- Holds the front-running end of a 6 mm GT2 belt fast under a printer's bed carriage.
- Datum: the carriage's middle, and its underside for heights.
- Two M3 holes in the 3 mm carriage, 12.5 mm to the right: one level with the middle, one 17.5 mm behind.
- The belt's end lies on the centre line, 4.2 mm behind the middle, with its pitch line 31.4 mm down. Teeth point up; the belt leaves forwards and pulls with up to 47 N, when the motor stalls.
- The belt's other run passes above it, 8 to 19 mm down, and may wander 0.8 mm sideways.
- The piece travels through a notch in the frame: floor 38.5 mm down and 18 mm wide, opening to 32 mm at 23.5 mm down.
- Room at 35 °C, under a heated bed. 300 a year.

The anchor has to reach past one belt run to hold the other. A printed PETG hook does this in one piece, and 300 a year pay for no mould.

The jaw is 12 mm long and grips six teeth, at most 7.8 N each. Its slot follows the teeth with 0.1 mm of play in height and about 0.04 mm at their flanks, and is open at one side, so the belt is pushed in sideways. The leg stands 4.5 mm from the centre line, 0.7 mm clear of the upper run at its worst. The jaw ends 35.5 mm down, 3 mm over the notch's floor.

The leg is 4 x 12 mm where it leaves the jaw. The belt pulls 6.5 mm beside it and twists it: 306 N mm gives about 6 MPa. It then widens into an 8 mm flange with pockets for two M3 lock nuts.

It is printed solid, standing on the jaw's front end, so the leg bends along the layers. Creep in the bed's warmth is still to be tested.

The part in FreeCAD (millimetres):

```python
"""Belt anchor. Holds the belt's front end fast under the carriage, with its nuts in pockets.
The solid lies about the belt's end, with y forwards and x to the left; z is the height over the table, and the carriage's underside lies at 55.5."""

import math
import FreeCAD as App
import Part
from FreeCAD import Vector

M3_HOLE = 3.4
Y_ROD_Z = 49.5
BELT_PITCH, BELT_W, BELT_TEETH = 2, 6, 324
BELT_BACK, BELT_LAND = 0.38, 0.25  # outside and inside the pitch line
BELT_TOOTH = ((0.68, 0), (0.48, 0.47), (0.22, 0.71))  # half a tooth: along the belt, height over the land
PULLEY_TEETH = 20
PULLEY_R = PULLEY_TEETH * BELT_PITCH / (2 * math.pi)
IDLER_D = 22
IDLER_R = IDLER_D / 2 + BELT_LAND + BELT_TOOTH[-1][1]  # at the belt's pitch line
Y_MOTOR_Y, Y_MOTOR_Z = 103, 30.5
BELT_Z = Y_MOTOR_Z - PULLEY_R  # the lower run is level, and pulls the carriage
IDLER_Y, IDLER_Z = -195, BELT_Z + IDLER_R
ANCHOR_HOLE_X, ANCHOR_HOLE_Y = 12.5, 17.5
BUSH_D = 15
BUSH_WINDOW_W = 9
CARRIAGE_Z = Y_ROD_Z + math.sqrt(BUSH_D**2 - BUSH_WINDOW_W**2) / 2  # it lies on the bushes by its windows' edges
BELT_END = 10  # the rear end, from the carriage's middle
JAW_X, JAW_Z, JAW_L = 4, (20, 30), 12
JAW_LEG_X, JAW_FLANGE_X = (4.5, 8.5), 17.5  # to the side of the belt
JAW_PLAY = 0.1
ANCHOR_FLANGE_T, ANCHOR_EDGE, ANCHOR_NUT_SEAT = 8, 5, 4
PRINTED_POCKET_W = 5.7


def outline(x, *corners):
    """A polygon through corners (y, z), upright at x."""
    points = [Vector(x, y, z) for y, z in corners]
    return Part.Face(Part.makePolygon(points + points[:1]))


BELT_SPAN = math.hypot(Y_MOTOR_Y - IDLER_Y, IDLER_Z - Y_MOTOR_Z)
BELT_SLOPE = 2 * math.asin((IDLER_R - PULLEY_R) / BELT_SPAN)  # of the upper run
BELT_WRAPS = (PULLEY_R * (math.pi - BELT_SLOPE), IDLER_R * (math.pi + BELT_SLOPE))
BELT_GAP = 2 * (Y_MOTOR_Y - IDLER_Y) + sum(BELT_WRAPS) - BELT_TEETH * BELT_PITCH  # between its ends, before it is drawn tight


def toothed_side(count, grown=0.0):
    """Points (along, inward from the pitch line) of that many GT2 teeth."""
    tooth = [(-u, h) for u, h in BELT_TOOTH] + list(BELT_TOOTH[::-1])
    return [((k + 0.5) * BELT_PITCH + u, BELT_LAND + h + grown) for k in range(count) for u, h in tooth]


def belt_grip(x):
    """A slot's outline at x that takes the belt from the side, tooth for tooth, from y = 0 to the jaw's length."""
    under, land = BELT_Z - BELT_BACK - JAW_PLAY, BELT_Z + BELT_LAND + JAW_PLAY
    teeth = [(s, BELT_Z + h) for s, h in toothed_side(JAW_L // BELT_PITCH, JAW_PLAY)]
    return outline(x, (0, under), (0, land), *teeth, (JAW_L, land), (JAW_L, under))


def belt_jaw(under, reach):
    """Grips six teeth of the belt's lower run. Its leg passes beside the upper run, and widens to reach along a flange whose underside lies at under."""
    (inner, outer), (bottom, top) = JAW_LEG_X, JAW_Z
    jaw = Part.makeBox(outer + JAW_X, JAW_L, top - bottom, Vector(-outer, 0, bottom))
    leg = outline(-outer, (0, top), (JAW_L, top), (JAW_L, under), (reach, under)).extrude(Vector(outer - inner, 0, 0))
    grip = belt_grip(-BELT_W / 2 - JAW_PLAY).extrude(Vector(outer + JAW_X, 0, 0))
    return jaw.fuse(leg).cut(grip)


def nut_pocket(x, y, z, depth):
    """A hexagonal pocket upwards from z, with two of its corners along y."""
    radius = PRINTED_POCKET_W / 2 / math.cos(math.pi / 6)
    angles = [math.radians(30 + 60 * k) for k in range(6)]
    points = [Vector(x + radius * math.cos(a), y + radius * math.sin(a), z) for a in angles]
    return Part.Face(Part.makePolygon(points + points[:1])).extrude(Vector(0, 0, depth))


holes = [(-ANCHOR_HOLE_X, BELT_END - BELT_GAP - y) for y in (0, ANCHOR_HOLE_Y)]
under, reach = CARRIAGE_Z - ANCHOR_FLANGE_T, holes[1][1] - ANCHOR_EDGE
flange = Part.makeBox(JAW_FLANGE_X - JAW_LEG_X[0], JAW_L - reach, ANCHOR_FLANGE_T, Vector(-JAW_FLANGE_X, reach, under))
anchor = belt_jaw(under, reach).fuse(flange)
for x, y in holes:
    anchor = anchor.cut(Part.makeCylinder(M3_HOLE / 2, ANCHOR_FLANGE_T, Vector(x, y, under)))
    anchor = anchor.cut(nut_pocket(x, y, under, ANCHOR_FLANGE_T - ANCHOR_NUT_SEAT))

result = anchor.removeSplitter()
Part.show(result)
```
